Inside a robot joint, this part bridges the brake and holds sensor, bearing and drive board. Datum: the motor's end face, z toward the board; 200 a year.
- Motor end: pilot 100.96 mm, 2 mm high; M3 threads at radius 54, 40°/160°/280°.
- Brake: 100 mm in diameter, up to z = 23. Lever (z = 10 to 13) and lead (up to z = 22.5) stick out at 245°, 6 mm wide.
- Read head: its back at z = 35, M3 at radius 32, 60°/180°/300°. Its lead leaves at 125°, z = 30.4, and ends in a plug of 9.6 x 4 mm.
- A turning tube ends at z = 40 in a 25 x 32 x 4 mm bearing at z = 35 to 39.
- Board: 124 mm in diameter, 3 mm spacers, M3 at radius 55, 90°/210°/330°; a cable guide's M3 at radius 20.5, 135°/315°. The board's heat must reach the motor casing.
- Stay within the board's outline.

Heat has to travel from the board to the casing, and bearing and read head must run true to the motor. A cup turned from 6061 does both. Its 101 mm bore fits the pilot with 0.04 mm of play, and the bearing seat is turned in line with it.

The wall is 7 mm thick, which passes heat and leaves 1.8 mm on each side of the long M3 screws' holes. Their heads are countersunk, so the 5 mm top stays flat for the board's heat pad. The board's threads stand over the wall and can be 6.5 mm deep, more than the top is thick. There the rim widens to 117 mm.

The bearing seat is 0.008 mm tight, since a thin ring would follow a harder press and bind. A 1 mm lip stops the ring.

At 245° a slot, 13 mm wide and 25 mm deep, is open to the rim, so the cup drops over the brake's lever and lead after they are fitted. A 13 mm window at 125° passes the read head's plug.

The model, in build123d:

```python
"""Large drive carrier. z = 0 is the end face of the joint's neck, so the motor's end face lies at z = 173."""

import math
from dataclasses import dataclass
from build123d import *

PITCH = {3: 0.5, 4: 0.7, 5: 0.8, 6: 1.0, 8: 1.25, 10: 1.5, 12: 1.75, 16: 2.0, 20: 2.5}
TAP_DRILL = {3: 2.5, 4: 3.3, 5: 4.2, 6: 5.0, 8: 6.8, 10: 8.5, 12: 10.2, 16: 14.0, 20: 17.5}
CLEAR = {3: 3.4, 4: 4.5, 5: 5.5, 6: 6.6, 8: 9.0, 10: 11.0, 12: 13.5, 16: 17.5}
SUNK_HEAD = 2.24  # ISO 10642 head, in diameters
GAP = 1  # between a housing's neck and the piece that its output turns
LEAD = 0.5  # lead-in chamfers
LIGHT = 0.004
BAND = 1.0  # thickness of the rubber band over each circle of radial screws
SINK = 0.3  # countersunk screw heads lie this far under the surface
BRAKE_LONG = 21
RING_THICK = 4
HEAD_THICK = 1.6
SHIELD_THICK, SPIGOT, GEAR_ROOM = 9, 2, 4  # end shield, its pilots, and the room behind the gear
STEADY_WIDE = 4
CARRIER_TOP = 5
BOARD_LIFT = 3
CARRIER_SCREW = (3, 45)
CARRIER_WINDOW = 13
CARRIER_SLOT = (13, 25)
POST_ANGLES = (90, 210, 330)
CARRIER_ANGLES, HEAD_ANGLES, ENCODER_ANGLE, BRAKE_LEAD_ANGLE = (40, 160, 280), (60, 180, 300), 125, 245


@dataclass(frozen=True)
class Size:
    """One size of joint. z runs from the neck's end face toward the cap, x toward the branch."""

    name: str
    r: float  # barrel radius
    duct: float  # the barrel is drawn out so far, away from the branch
    neck: float  # neck face to the branch's axis
    branch: float  # joint axis to the branch's face
    crown: float  # branch axis to the top of the cap
    step: float  # neck face to the barrel
    seam: float  # branch axis to the cap's seam
    round: float  # radius of the cap's edge
    wall: float
    cap_screw: int
    socket_r: float  # bore that takes the next output flange
    socket: float  # its depth
    radial: tuple  # size, length and number of the countersunk screws round it, which carry torque and bending
    dowel: tuple  # size, length and draw thread of the one pin that clocks it
    seat_r: float  # output bearing
    race_r: float  # its rollers' circle
    seal_r: float
    bearing_z: float
    gear_z: float
    shoulder: float
    motor_z: float
    gear_r: float  # the motor casing's skirt round the gear
    spline_r: float
    casing_flange: float
    flex_r: float
    boss_r: float  # the flexspline's boss, as in the gear's catalogue
    boss_thick: float  # it is tapped through
    gear_screw: tuple  # size, length, circle radius; grade 12.9, they carry the torque by friction, also when the brake shuts at speed
    output_screw: tuple  # size, length, circle radius and number; grade 12.9, they carry the working torque by friction
    output_washer: tuple  # bore, outside and thickness of the hardened washer, ISO 7092, that keeps each head out of the aluminium, if it needs one
    gear_dowel: tuple  # size and length of the one between the gear screws that keys gear and motor casing to the housing
    output_dowel: tuple  # size, length and radius of the two that key the flange to the bearing when the brake shuts at speed
    boss_dowel: tuple  # the same of the two that key the flexspline's boss to the bearing
    tie_screw: tuple  # size, length, circle radius
    casing_r: float
    stator_r: float
    rotor_r: float
    stack: float
    journal: float
    tube: tuple  # outside and wall of the cable tube
    steady: tuple  # bore, outside and name of the ball bearing at its far end
    brake_r: float
    brake_screw: int
    carrier_r: float
    post_r: float
    board_r: float
    wire: float  # diameter of each 48 V core
    phase: float  # diameter of each of the motor's cores
    phase_pitch: float  # where they leave the casing
    ratio: int
    rated: float  # the gear's highest mean torque, which the motor gives through it at 80 %
    peak: float  # the gear's limit for speeding up and braking
    speed: float

    neck_r = property(lambda s: s.r - 1)
    band_r = property(lambda s: s.neck_r - BAND)
    top = property(lambda s: s.neck + s.crown)
    ring_r = property(lambda s: s.gear_r + 0.5)
    ring_end = property(lambda s: s.shoulder + 2.5 * s.gear_screw[0] + 1)
    pilot_r = property(lambda s: s.tube[0] / 2 + 3.5)
    disc_z = property(lambda s: s.bearing_z - s.output_screw[0] - 2)
    web_z = property(lambda s: 2 - GAP - (s.socket - s.radial[0]) / 2)
    flex_z = property(lambda s: s.gear_z - SPIGOT)
    casing_z = property(lambda s: s.shoulder - s.casing_flange)
    gear_end = property(lambda s: s.motor_z - GEAR_ROOM)
    wave_z = property(lambda s: s.gear_end - round(0.3 * s.flex_r))
    stator_z = property(lambda s: s.motor_z + 14)
    casing_end = property(lambda s: s.stator_z + s.stack + 9)
    brake_z = property(lambda s: s.casing_end + SHIELD_THICK)
    carrier_z = property(lambda s: s.brake_z - SPIGOT)
    tie_z = property(lambda s: s.carrier_z - s.tie_screw[1] + 2 * s.tie_screw[0])
    ring_z = property(lambda s: s.brake_z + BRAKE_LONG + 1)
    outer_ring_z = property(lambda s: s.ring_z + RING_THICK + 0.5)
    head_z = property(lambda s: s.outer_ring_z + RING_THICK + 0.9)
    plate_z = property(lambda s: s.head_z + HEAD_THICK)
    carrier_end = property(lambda s: s.plate_z + CARRIER_TOP)
    board_z = property(lambda s: s.carrier_end + BOARD_LIFT)
    carrier_bore = property(lambda s: s.brake_r + 0.5)
    bore_r = property(lambda s: s.tube[0] / 2 - s.tube[1])
    tube_foot_r = property(lambda s: s.tube[0] / 2 - 0.5)
    lug_in = property(lambda s: 2 * s.cap_screw + 0.5)


LARGE = Size("Large", r=95, duct=30, neck=108, branch=114, crown=126, step=38, seam=78, round=9, wall=6, cap_screw=4,
             socket_r=86, socket=16, radial=(6, 16, 18), dowel=(8, 16, 5), seat_r=89, race_r=71, seal_r=82,
             bearing_z=16, gear_z=36, shoulder=44, motor_z=95, gear_r=76, spline_r=70, casing_flange=3, flex_r=63.5, boss_r=40, boss_thick=14,
             gear_screw=(6, 40, 83), output_screw=(12, 50, 31.5, 8), output_washer=(13, 20, 2), gear_dowel=(6, 18), output_dowel=(6, 16, 52), boss_dowel=(8, 20, 34),
             tie_screw=(5, 75, 70.5), casing_r=66, stator_r=59, rotor_r=37.5, stack=48, journal=40, tube=(28, 3.5), steady=(25, 32, "6705"),
             brake_r=50, brake_screw=4, carrier_r=57.5, post_r=55, board_r=62, wire=5, phase=5, phase_pitch=6.5, ratio=160, rated=1096, peak=1534, speed=90)
SMALL = Size("Small", r=53, duct=18, neck=86, branch=65, crown=88, step=33, seam=65, round=6, wall=4.5, cap_screw=3,
             socket_r=46.5, socket=11, radial=(4, 12, 12), dowel=(5, 10, 3), seat_r=48, race_r=37.5, seal_r=43,
             bearing_z=10, gear_z=22, shoulder=27, motor_z=56, gear_r=40.5, spline_r=36, casing_flange=2, flex_r=31.5, boss_r=20, boss_thick=8,
             gear_screw=(3, 25, 44.5), output_screw=(6, 25, 15.75, 8), output_washer=(), gear_dowel=(3, 12), output_dowel=(3, 12, 26), boss_dowel=(4, 10, 16.5),
             tie_screw=(3, 55, 37), casing_r=34.5, stator_r=31, rotor_r=20, stack=28, journal=25, tube=(16, 2), steady=(15, 21, "6702"),
             brake_r=28, brake_screw=3, carrier_r=34, post_r=36, board_r=40, wire=3, phase=2.6, phase_pitch=3.5, ratio=160, rated=140, peak=229, speed=180)
UP, DOWN = (Align.CENTER, Align.CENTER, Align.MIN), (Align.CENTER, Align.CENTER, Align.MAX)


def section(points):
    """Half section (radius, z) of a round piece."""
    with BuildSketch(Plane.XZ) as sketch:
        Polygon(*points, align=None)
    return sketch.sketch


def circle_of(radius, angles, z=0):
    """Places on a circle: a list of angles, or a number of even steps that begin half a step from +x."""
    angles = [(k + 0.5) * 360 / angles for k in range(angles)] if isinstance(angles, int) else angles
    return [Pos(radius * math.cos(math.radians(a)), radius * math.sin(math.radians(a)), z) for a in angles]


def holes(places, d, depth):
    """Holes that go from each place along its -z."""
    with Locations(*places):
        Cylinder(d / 2, depth, align=DOWN, mode=Mode.SUBTRACT)


def blind_threads(places, d, depth):
    """Tapped to depth, and drilled three pitches further."""
    holes(places, d, depth)
    holes(places, TAP_DRILL[d], depth + 3 * PITCH[d])


def post_places(s, z):
    return circle_of(s.post_r, POST_ANGLES, z)


def carrier_places(s, z):
    return circle_of((s.carrier_bore + s.carrier_r) / 2, CARRIER_ANGLES, z)


def head_places(s, z):
    return circle_of(s.journal / 2 + 12, HEAD_ANGLES, z)


def carrier_section(s):
    """A cup over the brake, centred on the end shield. It holds the steady bearing and the read head, and leads the board's heat into the casing."""
    rim, seat, bore = s.post_r + 3.5, s.steady[1] / 2 - LIGHT, s.carrier_bore
    return [(bore + 0.3, s.carrier_z), (s.carrier_r, s.carrier_z), (s.carrier_r, s.plate_z), (rim, s.plate_z), (rim, s.carrier_end - LEAD), (rim - LEAD, s.carrier_end),
            (seat - 1, s.carrier_end), (seat - 1, s.plate_z + STEADY_WIDE), (seat, s.plate_z + STEADY_WIDE), (seat, s.plate_z + 0.3), (seat + 0.3, s.plate_z),
            (bore, s.plate_z), (bore, s.carrier_z + 0.3)]


def carrier_window(s):
    """It passes the plug of the read head's lead."""
    return Rot(0, 0, ENCODER_ANGLE) * Pos(s.carrier_r, 0, s.ring_z + 2) * Rot(0, 90, 0)


CARRIER_SINK, POST_THREAD = SUNK_HEAD * CARRIER_SCREW[0] + 2 * SINK, 6.5


def funnel_screws(s):
    """Radius and angles."""
    return (14.5, (45, 315)) if s is SMALL else (20.5, (135, 315))


def funnel_places(s, z):
    return circle_of(*funnel_screws(s), z)


s = LARGE

hole = CLEAR[CARRIER_SCREW[0]]
with BuildPart() as carrier:
    revolve(section(carrier_section(s)), Axis.Z)
    holes(carrier_places(s, s.carrier_end), hole, s.carrier_end - s.carrier_z)
    with Locations(*carrier_places(s, s.carrier_end)):
        Cone(hole / 2, CARRIER_SINK / 2, (CARRIER_SINK - hole) / 2, align=DOWN, mode=Mode.SUBTRACT)
    holes(head_places(s, s.carrier_end) + funnel_places(s, s.carrier_end), 3, CARRIER_TOP)
    blind_threads(post_places(s, s.carrier_end), 3, POST_THREAD)
    holes([carrier_window(s)], CARRIER_WINDOW, s.carrier_r - s.carrier_bore + 2)
    # open to the rim, so that the cup goes on past the brake's lead and lever
    with Locations(Rot(0, 0, BRAKE_LEAD_ANGLE) * Pos(s.carrier_r, 0, s.carrier_z)):
        Box(s.carrier_r, *CARRIER_SLOT, align=UP, mode=Mode.SUBTRACT)

result = carrier.part
```
